- Senses overload in a 24 V breaker and opens its contacts with a snap.
- Support: welded from below on a rib 2.4 mm long and 0.8 mm wide. The support can be tilted to preload the blade.
- Contact: 3.2 mm diameter, welded underneath, 12.5 mm from the rib's centre.
- Contact force: at least 0.5 N at rated load.
- Heat: 3.125 A flows through it. At rated load its surroundings are at 80 °C and it may reach 110 °C.
- Must snap near 145 °C and lift the contact by more than 1 mm, so that an insulating tab can enter. It must return on cooling.
- Room: 12 mm wide between the case walls.
- 50,000 needed each year.

A flat bimetal strip bends in proportion to heat, so its contact would lose force slowly and arc. This blade must stay shut at 110 °C and then open at once.

I bow it across its width, hollow side down, like a tape measure. The bow keeps it straight until its heat curvature nears half the bow's. With 0.1 mm strip of 39e-6 per kelvin, 125 K of heating gives 0.049 per mm. A bow of 9.5 mm radius has 0.105, so the snap should fall near 145 °C. The side that expands more lies underneath, so the blade curls upwards. I expect 0.6 N at rated load; both figures need testing.

The bow spans 64°, which makes the blade about 10.5 mm wide and leaves room at the walls. It runs 2 mm past both welds, with 1 mm corner radii. The section of 1.1 mm² in high-resistance strip lets the current warm it.

Hard-rolled strip is blanked and bowed on a multi-slide, then aged and sorted by snap temperature.

The model, in build123d:

```python
"""Bimetal blade. The side that expands more lies underneath."""

from build123d import *

BLADE_T, BLADE_ARM, BLADE_END, BLADE_R, BOW_R, BOW_ANGLE, BOW_EDGE = 0.1, 12.5, 2, 1, 9.5, 64, 0.2
BOW_PATH = [BOW_EDGE, (-BOW_ANGLE, BOW_R), BOW_EDGE]
BOW = Pos(0, 0, -BOW_R) * Rot(BOW_ANGLE / 2, 0, 0) * Pos(0, -BOW_EDGE, BOW_R)  # the edge at which the bow starts


def bent_section(path, t):
    """The section of a strip that starts along +x with its underside at the origin."""
    with BuildSketch() as section:
        with BuildLine():
            last = Line((0, t / 2), (path[0], t / 2))
            for move in path[1:]:
                if isinstance(move, tuple):
                    last = JernArc(last @ 1, last % 1, move[1] + t / 2, move[0])
                else:
                    last = Line(last @ 1, last @ 1 + (last % 1) * move)
        trace(line_width=t)
    return section.sketch


with BuildPart() as blade:
    with BuildSketch(BOW * Location(Plane.YZ.offset(-BLADE_END))) as bow:
        add(bent_section(BOW_PATH, BLADE_T))
    extrude(amount=BLADE_ARM + 2 * BLADE_END, dir=(1, 0, 0))
    with BuildSketch():
        with Locations((BLADE_ARM / 2, 0)):
            RectangleRounded(BLADE_ARM + 2 * BLADE_END, bow.sketch.bounding_box().size.Y + BLADE_T / 2, BLADE_R)
    extrude(amount=BOW_R, both=True, mode=Mode.INTERSECT)

result = blade.part
```
